- Backbone inside a hanging dial scale: joins hanger, mechanism and case. Damp indoor use; 30,000 a year.
- Datum: pointer axis at mid-depth of the case; x right, y back, z up, in mm.
- Hanger: two M5 legs at x ±26.5, spacing scatter 0.6, with 10 mm spacers landing at z 97. A 10 mm hexagon nut passes between them at x 0.
- Case: inside radius 106.5, M3 screws 28° either side of the bottom, y 0.
- Load bar, 17 × 2, slides at x 0, y 0. It is guided and stopped at z −87.5 to −85.5, with 55 N downwards in overload, and about 210 N upwards from the bar's rubber buffer when 10 kg come off at once.
- Pointer shaft: 5.92 journal, shoulder at y 16.
- M3 threads at z 0, x ±53, 13.9 and −13, seats at y 16.3.
- Rear dial: seat at y 20.3, M3 screws at x ±32.
- A tongue, 8 wide and 3 thick, reaches y 19.3 and slides from z 66.5 to 80.5 without turning.

The bearing, the threads and the tongue's slot can share one plane, so the frame is a single 2 mm DC01 plate at y 16.3, with flanges bent forward to the hanger, the bar and the case. A progressive die suits 30,000 a year; zinc plate handles the damp.

The top flange takes the hanger, with 5.8 mm holes for the scatter in leg spacing. The foot has a 17.6 × 2.6 slot that guides the bar with 0.3 mm a side. Its overload gives 55 N × 17.3 mm / 32 mm³ = 30 MPa at the bend. The buffer's blow from below is harder: 210 N × 17.3 mm / 32 mm³ = 114 MPa, still under the 140 MPa at which the softest DC01 yields. Two narrow tabs reach the case.

Two millimetres is short for an M3 thread, so drawn collars lengthen it to 3.3. Two pressed ribs, 2 mm high, bring the rear dial's seat to y 20.3 without spacers. The 6 mm bearing hole is reamed after bending. The tongue runs in an 8.6 mm slot, whose lower edge at z 66.5 is also its stop.

The part in CadQuery (millimetres):

```python
"""Frame."""

from math import cos, radians, sin, sqrt

import cadquery as cq

SHEET = 1.5  # thickness of the saddle, which sits on the case and carries the zero knob
PLAY = 0.3  # a side, in the guides and at the pinion's shoulders
M3 = 3
M3_CLEAR = 3.2
DRUM_R, DRUM_T = 107.5, 1
DRUM_IN = DRUM_R - DRUM_T
DRUM_HOLE = 13.5
DIAL_Y = 20.3
DIAL_SCREW_X = 32
BEARING_D = 6
RACK_BACK = 11
PIN_D = 5
GUARD_GAP = 0.4  # the rack can lift out of mesh by less than half the teeth's working depth
GUARD_X = RACK_BACK + GUARD_GAP + PIN_D / 2
BAR_W = 17
BAR_T = 2
GUIDE_X = -13
SLEEVE_L = 15
FRAME_T, COLLAR_H = 2, 1.3  # drawn collars carry the M3 threads
FRAME_Y = BAR_T / 2 + PLAY + SLEEVE_L
FRAME_TOP, FRAME_HALF, FRAME_BOTTOM, FRAME_FOOT, FRAME_FRONT = 97, 40, -87.5, 24, -10  # both flanges stand clear of the drum
TAB_ANGLE, TAB_W = 28, 14  # the drum is screwed to two tabs, either side of the foot
TAB_R, TAB_ANGLES = sqrt(DRUM_IN**2 - (TAB_W / 2) ** 2), (180 - TAB_ANGLE, 180 + TAB_ANGLE)
RIB, RIB_H = (44, 8), DIAL_Y - FRAME_Y - FRAME_T  # the rear dial lies on two ribs
BRIDGE_W = 22
BRIDGE_SCREW_X = 53
BRIDGE_END = 60
FRAME_THREADS = [(-BRIDGE_SCREW_X, 0), (BRIDGE_SCREW_X, 0), (GUARD_X, 0), (GUIDE_X, 0)]
LOOP_X = 26.5
LOOP_HOLE = 5.8  # in saddle and frame, ISO 273 coarse: the bent legs' spacing scatters by 0.6
KNOB_Z = 112
ZERO_TOP = 127
ZERO_L, STOP_NUT_L = 55, 30  # a long nut clamps the yoke on the screw's head and stops under the saddle
YOKE_Z = ZERO_TOP - ZERO_L
YOKE_T = 3
TONGUE_W = 8
ZERO_TRAVEL = KNOB_Z - SHEET - STOP_NUT_L - YOKE_T - YOKE_Z  # each way: 1.9 kg


def mirrored(half):
    """The whole of an outline whose right half is given."""
    return half + [(-x, *rest) for x, *rest in reversed(half) if x]


def flange(reach, half, t):
    """A strip bent forward from the plate's top edge, with one thickness as its inside radius."""
    return (
        cq.Workplane("YZ")
        .moveTo(FRAME_Y + t, reach - 3 * t)
        .lineTo(FRAME_Y + t, reach - 2 * t)
        .tangentArcPoint((FRAME_Y - t, reach), relative=False)
        .lineTo(FRAME_FRONT, reach)
        .lineTo(FRAME_FRONT, reach - t)
        .lineTo(FRAME_Y - t, reach - t)
        .tangentArcPoint((FRAME_Y, reach - 2 * t), relative=False)
        .lineTo(FRAME_Y, reach - 3 * t)
        .close()
        .extrude(half, both=True)
    )


def ribs(y):
    """Two tapered ribs that rise backward from y."""
    return (
        cq.Workplane("ZX", origin=(0, y, 0))
        .pushPoints([(0, -DIAL_SCREW_X), (0, DIAL_SCREW_X)])
        .slot2D(RIB[0] + 2 * RIB_H, RIB[1] + 2 * RIB_H)
        .extrude(RIB_H, taper=45)
    )


t, mid = FRAME_T, FRAME_Y + FRAME_T / 2
plate = cq.Workplane("XZ", origin=(0, FRAME_Y, 0))
flanges = [(0, FRAME_TOP, FRAME_HALF), (180, -FRAME_BOTTOM, FRAME_FOOT), *[(angle, TAB_R, TAB_W / 2) for angle in TAB_ANGLES]]
c, s = cos(radians(TAB_ANGLE)), sin(radians(TAB_ANGLE))
leg = [(side * TAB_W / 2 * c - (back - TAB_R) * s, side * TAB_W / 2 * s + (back - TAB_R) * c, radius)
       for side, back, radius in ((-1, 16, 3), (-1, 2 * t, 0), (1, 2 * t, 0), (1, 16, 6))]
outline = mirrored([(FRAME_FOOT, FRAME_BOTTOM + 2 * t, 0), (FRAME_FOOT, FRAME_BOTTOM + 5 * t, 3), *leg, (BRIDGE_END, -BRIDGE_W / 2, 5),
                    (BRIDGE_END, BRIDGE_W / 2, 5), (FRAME_HALF, 50, 10), (FRAME_HALF, FRAME_TOP - 2 * t, 0)])

frame = plate.polyline([(x, z) for x, z, _ in outline]).close().extrude(-t)
for x, z, radius in outline:
    if radius:
        frame = frame.edges(cq.selectors.NearestToPointSelector((x, mid, z))).fillet(radius)

for angle, reach, half in flanges:
    frame = frame.union(flange(reach, half, t).rotate((0, 0, 0), (0, 1, 0), angle))
frame = frame.edges("<Y").filter(lambda e: e.Length() < 1.5 * t).fillet(3)

seat = cq.Workplane("XY", origin=(0, 0, TAB_R))
for angle in TAB_ANGLES:
    collar = seat.circle((M3 + t) / 2).extrude(-t - COLLAR_H)
    thread = seat.circle(M3 / 2).extrude(-t - COLLAR_H)
    frame = frame.union(collar.rotate((0, 0, 0), (0, 1, 0), angle))
    frame = frame.cut(thread.rotate((0, 0, 0), (0, 1, 0), angle))

frame = frame.union(ribs(FRAME_Y + t)).cut(ribs(FRAME_Y))
frame = frame.union(plate.pushPoints(FRAME_THREADS).circle((M3 + t) / 2).extrude(-t - COLLAR_H))

frame = frame.cut(
    plate.circle(BEARING_D / 2)
    .pushPoints(FRAME_THREADS)
    .circle(M3 / 2)
    .pushPoints([(-DIAL_SCREW_X, 0), (DIAL_SCREW_X, 0)])
    .circle(M3_CLEAR / 2)
    .extrude(-t - RIB_H)
)
frame = frame.cut(  # keeps the yoke from turning, and stops it below
    plate.moveTo(0, YOKE_Z - ZERO_TRAVEL)
    .rect(TONGUE_W + 2 * PLAY, YOKE_T + 2 * ZERO_TRAVEL + 1.5, centered=(True, False))
    .extrude(-t - RIB_H)
)
frame = frame.cut(
    cq.Workplane("XY", origin=(0, 0, FRAME_TOP))
    .circle(DRUM_HOLE / 2 - 0.5)
    .pushPoints([(-LOOP_X, 0), (LOOP_X, 0)])
    .circle(LOOP_HOLE / 2)
    .extrude(-t)
)
frame = frame.cut(
    cq.Workplane("XY", origin=(0, 0, FRAME_BOTTOM))
    .rect(BAR_W + 2 * PLAY, BAR_T + 2 * PLAY)
    .extrude(t)
    .edges("|Z")
    .fillet(0.4)
)

result = frame
```
